The LED board of a microscope lamp needs something between it and its heat sink. The board is round, 25 mm across, of FR4 1.6 mm thick, and its copper underside is live. The sink is an aluminium face of 28 mm or more.

Positions from the common centre: two steel M2 screws at x ±9, y 0 pull the board toward the sink. The lamp's two wires come through the sink at x 0, y 6.5 in a plastic liner of 3.5 mm bore. The liner's flared rim, 6.6 mm across, lies flush in the sink's face and must not come out toward the board.

The LED takes 0.7 A at 3.2 V. Board and sink must stay insulated from each other, and the drop in temperature between them should stay below 3 K. There is up to 0.5 mm of room. Quantity: 120 a year.

Heat has to cross and current must not. Filled silicone foil does both, and its softness fills the roughness of the two faces without paste.

The pad has the board's full 25 mm, so no live copper overhangs bare metal at the rim. After its holes, 462 mm² remain. At 0.3 mm thick and a modest 1 W/(m K), it resists 0.0003 / (1 x 0.000462) = 0.65 K/W. The lamp gives at most 0.7 x 3.2 = 2.2 W, so the drop would be 1.5 K if the heat came evenly over the whole pad.

On this board it doesn't. Copper foil, commonly 0.035 mm thick, leads heat only about √(390 x 0.000035 x 0.0003 / 1) = 0.002 m sideways before it crosses the pad. An LED 3.5 mm across then uses a circle of some 7.5 mm, or 44 mm²: 6.8 K/W and 15 K, where 3 K are allowed. The pad can stay, but the board's designer is asked to replace the FR4 by a copper core 1.6 mm thick, with a hole of 3.5 mm for the wires: as wide as the liner's bore, so that the board still backs the pad over the liner's rim. The core spreads the heat out to the rim, and the drop is then 1.5 K on average and about 2.5 K under the LED.

The screw holes are 2.4 mm. They don't insulate the screws: steel ones run from the live copper into the sink, and can short the two. The lamp's designer is therefore asked for two nylon screws M2 x 6 in their place. Board and pad take up 1.6 + 0.3 = 1.9 mm of their length, which leaves 4.1 mm in the sink's threads. The pad fits this board and these screws as it is. The wire hole is 5 mm: wide enough for the wires, but smaller than the liner's 6.6 mm rim, which the pad therefore covers and keeps in the sink. A laser cuts outline and holes from sheet, without a die.

CAD program (CadQuery, mm):

```python
"""Thermal pad. Leads the lamp's heat into the sink, and insulates the board's live copper from it."""

import cadquery as cq

CLEARANCE = {2: 2.4, 2.5: 2.9, 3: 3.4, 4: 4.5, 5: 5.5, 6: 6.6, 8: 9}
LED_SCREWS = 9  # M2, to be nylon, as steel can short the board's copper to the sink
LAMP_WIRES = 6.5
LINER_D = 5
THERMAL_PAD_T = 0.3
LAMP_BOARD_D = 25

LED_SPOTS = [(-LED_SCREWS, 0), (LED_SCREWS, 0)]

pad = (
    cq.Workplane("XY")
    .circle(LAMP_BOARD_D / 2)
    .pushPoints(LED_SPOTS)
    .circle(CLEARANCE[2] / 2)
    .pushPoints([(0, LAMP_WIRES)])
    .circle(LINER_D / 2)
    .extrude(THERMAL_PAD_T)
)

result = pad
```
